This part closes the electrical bay of a cleanroom machine from below. Fitters reach in over its front edge, and only tools are put down on it.

Sizes in mm are from the middle of the sill's upper front edge; y runs inward. All supports are level.

- Sill: 50 deep, M5 threads at x = ±245, y = 25. Its edges are rounded to 7.5; the datum is where the faces would meet.
- Door jambs: on the sill, 50 deep, with inner sides at x = ±319.
- Side posts and rails: inner faces at x = ±470.
- Two bearers: M5 threads at x = −45, y = 120 and 315.
- End member: from y = 151 to 201, right across between the side rails, without threads.
- Cross member: begins at y = 583, with its upper edge rounded to 12. A bracket stands on it from y = 593, between x = −260 and −180.
- The shut door's folds end 5 in front of the sill.
- Keeper of the door's lock: on the sill's face from x = 316 to 346, its top 18 below the sill's.
- The frame is welded, so a few millimetres of error must be taken up.
- Wiped with isopropanol.
- Ten a year.

One piece of 2 mm 304 sheet covers the bay. It is laser cut, which makes the stepped outline as easily as a plain one, and gets a single fold.

The front is a neck 632 wide that passes between the jambs. Behind them the sheet widens to 934. Both widths leave 3 on each side for the welded frame's errors. The two outer corners behind the jambs are cut off at 45°.

At the front, a lip is folded down 15 over the sill's face. Hands and sleeves then meet a rounded bend instead of a cut edge, and the bend stiffens the sheet where people lean in. The lip takes 2 of the 5 in front of the sill, so the door still clears it by 3. It ends 3 above the lock's keeper, which begins 18 below the sill's top; the lower corner of a lip of 20 would touch the keeper at x = 316.

At the back the sheet ends at y = 603 and reaches 20 over the cross member. The member's top is flat only from y = 595, so the sheet lies on it by 8, and still by 5 if the frame is 3 out. A plain edge that stopped 1 short of the bracket, at y = 592, would hang 0.4 above the rounding, and a frame error of 2 would push the bracket into it. Instead, a notch from x = −265 to −175 that begins at y = 588 leaves 5 in front of the bracket and on both its sides. The notch's front edge hangs 2.3 above the rounding, but the sheet lies on the member to the left and right of it.

Four holes take the M5 screws into sill and bearers. The sill's two are Ø5.5 and leave 0.25 all round. That will do there, since both threads are in one tube, but the bearers are welded in, and an error of 3 would put their threads out of reach. Their two holes are therefore Ø11, which leaves 3 all round, with washers of Ø20 under the heads. These still cover the hole when the screw stands 3 off its middle.

The sheet has no other holes, since one without a screw would only collect dirt and isopropanol.

The part in OpenSCAD (millimetres):

```openscad
// Bay floor.

$fn = 96;

WIDTH = 1090;
CORNER = 176;
SEAM = 4;                                       // gap between panels
STAND_OFF = 25;                                 // from the skin's face to the frame
SEAMS = [660, 1495, 2330];                      // between electrical, film, press and handler bays
END_HALF = WIDTH / 2 - CORNER;
TUBE = 50;
WIDE_TUBE = 100;                                // the cross member's width
FRAME_IN = STAND_OFF + TUBE / 2;                // from the skin's face to the middle of a tube
FRAME_X = WIDTH / 2 - FRAME_IN;
CROSS_L = 2 * FRAME_X - TUBE;
CROSS_Y = [SEAMS[0] - SEAM / 2, SEAMS[1], SEAMS[2] + SEAM / 2];
FLOOR = 2;
FLOOR_LIP = 17;                                 // ends 3 above the lock's keeper
FLOOR_LAP = 20;                                 // over the cross member, whose top is flat after 12
FLOOR_PLAY = 3;
FLOOR_SCREW_X = 245;
FLOOR_BEARER_X = -45;
FLOOR_SCREW_Y = [145, 340];
WEB_X = -260;                                   // where the bracket on the cross member begins
ANGLE = 80;                                     // the bracket's width and length
ANGLE_PLAY = 5;                                 // from the notch to the bracket
CLEAR_5 = 5.5;                                  // clearance hole for M5
BEARER_HOLE = 11;                               // for an M5 into a welded-in bearer, under a washer of 20
eps = 0.1;


function arc(centre, r, from, to, steps = $fn / 4) =
    [for (i = [0:steps]) let (a = from + (to - from) * i / steps)
        centre + r * [cos(a), sin(a)]];

module holes(d, places) {
    for (p = places)
        translate([p[0], p[1], -eps])
            cylinder(d = d, h = FLOOR + 2 * eps);
}

// Bent sheet along the sill, with its lip folded down; it runs into the plate by eps.
module folded_lip(width, depth) {
    bend = [FLOOR, -FLOOR];
    rotate([90, 0, 90])
        linear_extrude(width, center = true)
            polygon(concat(
                [[depth + eps, FLOOR]],
                arc(bend, 2 * FLOOR, 90, 180),
                [[-FLOOR, FLOOR - FLOOR_LIP], [0, FLOOR - FLOOR_LIP]],
                arc(bend, FLOOR, 180, 90),
                [[depth + eps, 0]]
            ));
}

// From the sill, over which its lip is folded, to the first cross member; the origin lies on the sill's upper front edge.
module end_floor(length) {
    neck = END_HALF - TUBE - FLOOR_PLAY;
    half = CROSS_L / 2 - FLOOR_PLAY;
    jamb = TUBE + FLOOR_PLAY;

    difference() {
        union() {
            folded_lip(2 * neck, jamb);
            linear_extrude(FLOOR)
                polygon([
                    [half - 60, jamb], [half, jamb + 60], [half, length],
                    [-half, length], [-half, jamb + 60], [-half + 60, jamb]
                ]);
        }
        holes(CLEAR_5, [for (x = [-FLOOR_SCREW_X, FLOOR_SCREW_X]) [x, TUBE / 2]]);
    }
}


difference() {
    end_floor(CROSS_Y[0] - WIDE_TUBE / 2 - STAND_OFF + FLOOR_LAP);
    holes(BEARER_HOLE, [for (y = FLOOR_SCREW_Y) [FLOOR_BEARER_X, y - STAND_OFF]]);
    // Notch for the bracket, open to the back.
    translate([WEB_X - ANGLE_PLAY, CROSS_Y[0] - ANGLE / 2 - STAND_OFF - ANGLE_PLAY, -eps])
        cube([ANGLE + 2 * ANGLE_PLAY, ANGLE, FLOOR + 2 * eps]);
}
```
